In the control bay of a rescue drone, one part carries the radio and the flight controller above the power board.

- Datum: the middle of four M3 posts, which stand at 52 mm in x and 68 mm in y.
- Radio: 42 x 34 mm, 42 g, centred at y = -23, with M3 threads in its base at 32 x 24 mm. It gives off up to 4 W in a closed, sealed bay.
- Flight controller: on four M3 rubber dampers at 30.5 x 30.5 mm, centred at y = 22.
- It goes in, with both dampers and radio mounted, through a round hatch of 112 mm.
- 500 a year.

The radio's 4 W has no draught to carry it off, so the part should be a good conductor with some area. A flat plate of aluminium 5052-H32, 1.5 mm thick, spreads the heat and is stiff enough for these light units. Laser cutting needs no tool, and anodising protects it if damp gets in.

The plate is 62 x 92 mm. With square corners its diagonal would be 111 mm, almost the whole hatch. Corners of 8 mm radius bring it down to 105 mm, so it goes in flat.

Twelve holes of 3.4 mm take the posts, the dampers and the radio's screws. Radio and flight controller sit side by side along y, so the plugs of each can be reached from above. A 20 mm window lies under the flight controller.

CAD program (CadQuery, mm):

```python
"""Electronics plate. It carries the flight controller and spreads the radio's heat."""

import cadquery as cq

CORNERS = [(-1, -1), (1, -1), (1, 1), (-1, 1)]
CLEAR = {2: 2.4, 3: 3.4, 4: 4.5}
POST_PITCH = (52, 68)
PLATE_SIZE, PLATE_T, PLATE_CORNER, PLATE_WINDOW = (62, 92), 1.5, 8, 20
CONTROLLER_Y = 22
CONTROLLER_PITCH = (30.5, 30.5)
RADIO_Y = -23
RADIO_PITCH = (32, 24)


def grid(pitch):
    return [(sx * pitch[0] / 2, sy * pitch[1] / 2) for sx, sy in CORNERS]


DAMPERS_AT = [(x, y + CONTROLLER_Y) for x, y in grid(CONTROLLER_PITCH)]
RADIO_SCREWS_AT = [(x, y + RADIO_Y) for x, y in grid(RADIO_PITCH)]
PLATE_HOLES = grid(POST_PITCH) + DAMPERS_AT + RADIO_SCREWS_AT

plate = (
    cq.Workplane("XY")
    .rect(*PLATE_SIZE)
    .extrude(PLATE_T)
    .edges("|Z")
    .fillet(PLATE_CORNER)
)
holes = cq.Workplane("XY").pushPoints(PLATE_HOLES).circle(CLEAR[3] / 2).extrude(PLATE_T)
window = cq.Workplane("XY").center(0, CONTROLLER_Y).circle(PLATE_WINDOW / 2).extrude(PLATE_T)

result = plate.cut(holes).cut(window)
```
